- Closes the outer end of a drone's tubular arm round its leads, so that water in the tube stays out of the motor pod.
- Tube: 22 mm outside, 20 mm bore. Its end butts against a shoulder in the pod, which has a Ø17 passage.
- Leads, as (x, y) from the tube's axis: two of Ø2.6 at (−1.4, ±1.8), one of Ø2 at (2.2, 0), two of Ø1.2 at (1.7, ±2.7). In half of the arms one thin lead is absent, and a Ø1.2 pin fills its place.
- The harness already has its end contacts when this part goes on.
- −20 to 50 °C, vibration, IP45.
- Four per aircraft: 80,000 a year.

The seal has to grip five leads and a tube at once, in frost and under vibration. Silicone stays soft at −20 °C and is pressed to shape in one simple mould.

It is a plug 4 mm long and 20.6 mm across, 0.3 mm oversize on each side of the bore. The inner end is bevelled so that it starts easily. It stands 0.4 mm out of the tube, and the pod's shoulder squeezes that rim as the arm is pushed home, which makes a second seal.

Each lead has a bore of its own, 0.1 mm under its diameter. One common hole would leave gaps between round leads. At least 1.1 mm of rubber remains between neighbouring bores. Since the contacts are already fitted, a knife cut to each bore lets the grommet be laid round the harness; the tube then presses the cuts shut.

The part in build123d (millimetres):

```python
"""Tube grommet. Shuts the tube's outer end, and is squeezed against the shoulder in the motor mount; z = 0 at that end."""

import math
from build123d import *

def tan(degrees):
    return math.tan(math.radians(degrees))


TUBE_BORE = 20
LEAD_GRIP = 0.1
HARNESS = {"plus": (-1.4, 1.8, 2.6), "minus": (-1.4, -1.8, 2.6), "signal": (2.2, 0, 2), "link": (1.7, 2.7, 1.2), "satellite": (1.7, -2.7, 1.2)}  # x, y, diameter
UP = (Align.CENTER, Align.CENTER, Align.MIN)
CUT = Mode.SUBTRACT


def sketch(corners, on=Plane.XY, inset=0):
    """A face within corners (x, y) or (x, y, radius). inset moves every edge inward."""
    points = [Vector(c[0], c[1]) for c in corners]
    hand = math.copysign(1, sum(a.cross(b).Z for a, b in zip(points, points[1:] + points[:1])))
    turns = []
    for k, corner in enumerate(corners):
        come, go = (points[k] - points[k - 1]).normalized(), (points[(k + 1) % len(points)] - points[k]).normalized()
        bend = math.atan2(come.cross(go).Z, come.dot(go))
        left = Vector(0, 0, 1).cross(come + go).normalized()
        tip = points[k] + left * (hand * inset / math.cos(bend / 2))
        if len(corner) > 2 and corner[2]:
            radius = max(corner[2] - inset * hand * math.copysign(1, bend), min(corner[2], 0.5))
            run = radius * abs(math.tan(bend / 2))
            turns.append([tip - come * run, tip + left * math.copysign(radius / math.cos(bend / 2) - radius, bend), tip + go * run])
        else:
            turns.append([tip])
    edges = []
    for turn, following in zip(turns, turns[1:] + turns[:1]):
        if len(turn) == 3:
            edges.append(Edge.make_three_point_arc(*turn))
        if (following[0] - turn[-1]).length > 1e-5:
            edges.append(Edge.make_line(turn[-1], following[0]))
    return on * Face(Wire(edges))


def turned(profile, on=Plane.XY, mode=Mode.ADD):
    """Revolves a half section of (radius, height) about the plane's normal."""
    section = Plane(on.origin, x_dir=on.x_dir, z_dir=-on.y_dir)
    return revolve(sketch(profile, section), Axis(on.origin, on.z_dir), mode=mode)


def pegs(places, d, start, end, draft=0, on=Plane.XY, mode=Mode.ADD):
    """Round bosses, d across at start, narrowing toward end."""
    tip = d / 2 - abs(end - start) * tan(draft)
    with Locations(*[Plane(on.from_local_coords((x, y, start)), x_dir=on.x_dir, z_dir=on.z_dir * (end - start)) for x, y in places]):
        if draft:
            Cone(d / 2, tip, abs(end - start), rotation=(0, 0, 37), align=UP, mode=mode)
        else:
            Cylinder(d / 2, abs(end - start), rotation=(0, 0, 37), align=UP, mode=mode)


def holes(places, d, start, end, draft=0, on=Plane.XY):
    pegs(places, d, start, end, draft, on, CUT)


def harness_bores(start, end):
    for x, y, d in HARNESS.values():  # a knife cut leads to each bore, so that the grommet is laid round the finished harness
        holes([(x, y)], d - LEAD_GRIP, start, end)


r = TUBE_BORE / 2 + 0.3
with BuildPart() as grommet:
    turned([(0, -0.4), (r, -0.4), (r - 0.1, 2.8), (r - 0.7, 3.6), (0, 3.6)])
    harness_bores(-0.4, 3.6)

result = grommet.part
```
